You are designing the rear crossmember of a spraying drone; it joins two side beams, two folding arms and two legs. Datum: its centre, x across, y aft, z up.

- Beams: x = ±178, 32 wide, 70.9 high, ending at y = -3. M6 screws at y = -16 and -34, top and bottom; 4 mm dowels at y = -8 (top) and -25 (bottom). Cables leave the beams' ends.
- Arms: upright 8 mm pivots at (±238, 0), knuckles 70.9 high with their friction plates. Open, each arm points 38° aft and butts 22 mm beyond its pivot. Lock shafts, 12 mm, at (±189, 66).
- Legs, below: four M4 each, 54 x 22 apart, round (±158, 18).
- M4 on top: (±24, 14), (±85, 10), (±140, 45). Below: (±50, 18), (±104, 26).
- Antenna leads: 14 mm bushes on top at (±157, 12).

Each arm bends its hinge with 320 N m at worst; each lock pulls 1.2 kN. Wet, chemical spray. 30,000 a year.

The arms try to bend the hinges up and down, so the section should be tall with its metal at top and bottom. I make an I-beam 82 mm high whose flanges run straight out into the two hinge forks. No separate hinge brackets are needed.

At 30,000 a year this is a die casting in A380. It parts on the web, so both sets of bays draw freely. The web is 3 mm. Over the beams and knuckles the flanges are 5.5 mm after milling. There, 320 N m over 76.5 mm between flange centres gives 4.2 kN, or 4,200 / (8 x 5.5) = 95 MPa of bearing at the pivot.

Machining is kept to the 71 mm gaps for beams and knuckles, the butt faces, the outer faces and the holes; those for pivots, locks and dowels are reamed. That leaves a beam 0.1 mm of play in height.

A380 holds 3 to 4 % copper and pits in wet spray, so after machining the frame gets a conversion coat all over, then paint. The gaps, butt faces and holes are masked from the paint: 0.06 mm of it on each flange would use up a beam's play.

Windows of 28 x 58 mm through the web let the cables out of the beams, and pairs of 5 mm holes in the top flange take cable ties.

CAD program (CadQuery, mm):

```python
"""Rear frame."""

from math import cos, radians, sin, tan
import cadquery as cq

SIDES = (1, -1)
FRAME_Z, FRAME_TILT = 535, 9
WEB_AT = 263
FRAME_H, LAND_H, WEB_END = 41, 35.5, 200
BEAM_X = 178
BEAM_SCREWS = (-16, -34)
BEAM_DOWELS, DOWEL_D = (-8, -25), 4  # above and below; reamed through frame and beam in the squaring jig
SHELL_SCREWS = ((85, 10), (140, 45))
TUB_SCREWS = ((50, 18), (104, 26))
TIE, TIE_SPAN = (153, 42, -17), 8  # bridges for cable ties in the top flanges: x, y, heading
PIVOT_X, PIVOT, PIVOT_D = 238, (-22, 36), 8
SWEEP = 38
LOCK = (-20, -46)
LOCK_D = 12
LEG_D = 28
SKID_X = 224
LEG_LEAN = 7.2
HOOP = ((386, 119), (283, 543))
FOOT_SCREW = (27, 11)
SOCKET_SCREW = (24, 14)
RTK_AT = (157, 12)
BUSH_D = 14


def pairs(points):
    return [(side * x, y) for x, y in points for side in SIDES]


def oblongs(plane, half_x, half_y, r, centres):
    """Rounded outlines, ready to extrude."""
    return plane.pushPoints(centres).rect(2 * (half_x - r), 2 * (half_y - r)).offset2D(r)


def hinge_in_frame(side):
    c, s = cos(radians(SWEEP)), sin(radians(SWEEP))
    pivot = cq.Plane((side * PIVOT_X, 0, 0), (side * c, s, 0), (0, 0, -side))
    return cq.Plane(pivot.toWorldCoords((-PIVOT[0], -PIVOT[1])), pivot.xDir, pivot.zDir)


def hinged(point, side):
    return hinge_in_frame(side).toWorldCoords(point).toTuple()[:2]


def leg_seat():
    """Where the +x leg's axis meets the underside of the end frame."""
    tail = cq.Location((0, 0, FRAME_Z), (1, 0, 0), FRAME_TILT) * cq.Location((0, WEB_AT, 0))
    knee, top = [
        cq.Vector((tail.inverse * cq.Location((SKID_X - (z - LEG_D / 2) * tan(radians(LEG_LEAN)), y, z))).toTuple()[0])
        for y, z in HOOP
    ]
    seat = top + (knee - top) * ((-FRAME_H - top.z) / (knee.z - top.z))
    return seat.x, seat.y


def drill(frame, face, points, d, depth=7):
    """Holes cut from above (face 1) or from below (face -1)."""
    bores = (
        cq.Workplane("XY", origin=(0, 0, face * FRAME_H))
        .pushPoints(points)
        .circle(d / 2)
        .extrude(-face * depth)
    )
    return frame.cut(bores)


LANDS = ((150, 272, -2), (212, 272, 34))  # milled between the flanges for the beam and the knuckle: x from, x to, floor
FORK_FLAT = 75.3  # the forks' corners are flattened for the vises

# An I-beam whose flanges run out into the two hinge forks; it parts on its web.
fork = [(*hinged((u, s), 1), r) for u, s, r in ((0.5, 25, 0), (0.5, -59.5, 5), (-31, -59.5, 9))]
plan = [(135, -25, 8), (150, -44, 5), (WEB_END, -44, 8), (PIVOT_X + 15.5, -10, 10), (PIVOT_X + 16, 0, 0), *fork, (115, 45, 8), (95, 25, 8)]
frame = (
    cq.Workplane("XY")
    .polyline([(0, -25), *((x, y) for x, y, r in plan), (0, 25)])
    .close()
    .extrude(FRAME_H, both=True)
)
for x, y, r in plan:
    if r:
        frame = frame.edges("|Z").edges(cq.selectors.NearestToPointSelector((x, y, 0))).fillet(r)
frame = frame.mirror("YZ", union=True)
frame = frame.cut(
    cq.Workplane("XY").box(600, 50, 100, centered=(True, False, True)).translate((0, FORK_FLAT, 0))
)

bays = (
    (38, 36.5, [(0, 0)]),
    (37, 36.5, pairs([(79, 0)])),
    (90, LAND_H - 0.9, pairs([(210, 0)])),
)
for face in SIDES:
    web = cq.Plane((0, face * 1.5, 0), (1, 0, 0), (0, face, 0))
    for half_x, half_z, centres in bays:
        frame = frame.cut(oblongs(cq.Workplane(web), half_x, half_z, 4, centres).extrude(98.5, taper=-0.8))
frame = frame.cut(
    cq.Workplane("XZ")
    .pushPoints(pairs([(WEB_END + 50, 0)]))
    .rect(100, 2 * (LAND_H - 0.9))
    .extrude(1.5, both=True)
)
# cable ways from the beams
frame = frame.cut(oblongs(cq.Workplane("XZ"), 14, 29, 5, pairs([(BEAM_X, 0)])).extrude(2, both=True))

for x0, x1, floor in LANDS:
    land = cq.Workplane("XZ", origin=(0, floor, 0))
    frame = frame.cut(
        oblongs(land, (x1 - x0) / 2, LAND_H, 10.5, pairs([((x0 + x1) / 2, 0)])).extrude(floor + 60)
    )
for side in SIDES:
    # butt face
    frame = frame.cut(
        cq.Workplane(hinge_in_frame(side)).center(10, -15).rect(20, 110).extrude(50, both=True)
    )

beam = pairs([(BEAM_X, y) for y in BEAM_SCREWS])
tie_x, tie_y, heading = TIE
ties = pairs([
    (tie_x - k * TIE_SPAN * sin(radians(heading)), tie_y + k * TIE_SPAN * cos(radians(heading)))
    for k in SIDES
])
leg_x, leg_y = leg_seat()
feet = pairs([(leg_x + i * FOOT_SCREW[0], leg_y + j * FOOT_SCREW[1]) for i in SIDES for j in SIDES])

# The holes that are cut from above
frame = drill(frame, 1, [hinged(PIVOT, side) for side in SIDES], PIVOT_D, 2 * FRAME_H)
frame = drill(frame, 1, [hinged(LOCK, side) for side in SIDES], LOCK_D, 2 * FRAME_H)
frame = drill(frame, 1, beam, 6.6)
frame = drill(frame, 1, pairs([(BEAM_X, BEAM_DOWELS[0])]), DOWEL_D)
frame = drill(frame, 1, pairs([*SHELL_SCREWS, SOCKET_SCREW]), 4)
frame = drill(frame, 1, pairs([RTK_AT]), BUSH_D)
frame = drill(frame, 1, ties, 5)

# and those from below
frame = drill(frame, -1, beam, 6.6)
frame = drill(frame, -1, feet + pairs(TUB_SCREWS), 4)
frame = drill(frame, -1, pairs([(BEAM_X, BEAM_DOWELS[1])]), DOWEL_D)

result = frame
```
